Each digit of our prosthetic hands is pulled by a screw, and this part turns the screw's rotation into that pull. Datum: the cross pin at its front end; X forward, mm.

The screw is M4 × 0.7, stainless and greased. Its tip lies 19.7 behind the pin with the digit open and 3 behind it when closed. The part slides 16.7 in a 7.0 bore, which widens to 7.8 further back. That step stands 23.1 behind the pin at the open end, and must stop the part there as the position reference. When closed, the thrust bearing is 24.5 behind the pin. In front, a link 3 thick (cast, ±0.18) with an eye of 2.1 radius swings on a 2 × 6 hardened pin.

The worst pull is 540 N, with the digit open. The bore is also the drive's only seal. 5,000 a year.

The worst pull comes when the screw is least engaged, so length behind the pin matters most. I take 24.2 mm, which clears the bearing by 0.3 mm. That leaves 4.5 mm of screw inside when open, about six turns, at some 22 MPa on the thread. It is drilled right through and tapped 23 mm, so the screw never meets the thread's end.

Phosphor bronze runs well on greased stainless, and a thin nickel plate gives a hard outside. It is a lathe part, slotted and cross-drilled afterwards. The outside is 6.93 mm, a close fit that slides and keeps dirt out of the bore. The drilled hole is not sealed: with the digit open, 16.9 mm of greased thread ahead of the screw lies open to the fork, and the closing screw runs through any grit caught there. A plug has no room, since the closed screw ends only 0.2 mm behind the fork's floor and the link's eye turns 0.7 mm in front of it. So I ask the hand's designer for a step in every service: with the wrist plate off for a finger, or the tip off for the thumb, unscrew the motor, take out the screw, wash this thread through to the fork and grease it afresh. The housing stays in: its press fit alone holds the drive, and pulling it would loosen that fit. Between services grit can still get in and wear the thread. A collar at the rear, 7.6 mm across and 1 mm long, meets the step 0.1 mm past open.

The fork is 3.25 mm wide, so even the thickest casting enters unfitted. Its cheeks are 1.8 mm each, and the 1.98 mm cross hole grips the pin.

CAD program (CadQuery, mm):

```python
"""Spindle nut."""

import cadquery as cq

PIN_D = 2
PIN_TIGHT = 0.02
PIN_PRESS = PIN_D - PIN_TIGHT
LEAD_IN = 0.3
NUT_D, NUT_PLAY, NUT_TIP, NUT_REAR, FORK_W, FORK_FLOOR = 7, 0.07, 2.8, -24.2, 3.25, -2.8
NUT_TAPPED = 23  # drilled right through and tapped into the fork: the tap's tip goes 2.5 pitches further than the screw's. Open to grit, so washed through at each service
NUT_COLLAR = (7.6, 1)
SCREW_D = 4
TAP_DRILL = {2: 1.6, 2.5: 2.05, 3: 2.5, 4: 3.3}

d, (collar, wide) = NUT_D - NUT_PLAY, NUT_COLLAR
nut = (
    cq.Workplane("XY")
    .polyline([
        (NUT_REAR, 0),
        (NUT_REAR, collar / 2),
        (NUT_REAR + wide, collar / 2),
        (NUT_REAR + wide, d / 2),
        (NUT_TIP - 0.6, d / 2),
        (NUT_TIP, d / 2 - 0.6),
        (NUT_TIP, 0),
    ])
    .close()
    .revolve(360, (0, 0, 0), (1, 0, 0))
    .faces("<X").workplane().hole(TAP_DRILL[SCREW_D])
    .faces("<X").workplane().hole(SCREW_D, NUT_TAPPED)
)

fork = (
    cq.Workplane("XY", origin=(FORK_FLOOR, 0, 0))
    .box(5 - FORK_FLOOR, FORK_W, 10, centered=(False, True, True))
)
nut = nut.cut(fork)

# The pin's hole, countersunk at both mouths
for plane in ("XZ", "ZX"):
    nut = (
        nut.copyWorkplane(cq.Workplane(plane).workplane(offset=d / 2))
        .pushPoints([(0, 0)])
        .cskHole(PIN_PRESS, PIN_PRESS + 2 * LEAD_IN, 90, depth=d / 2)
    )

result = nut
```
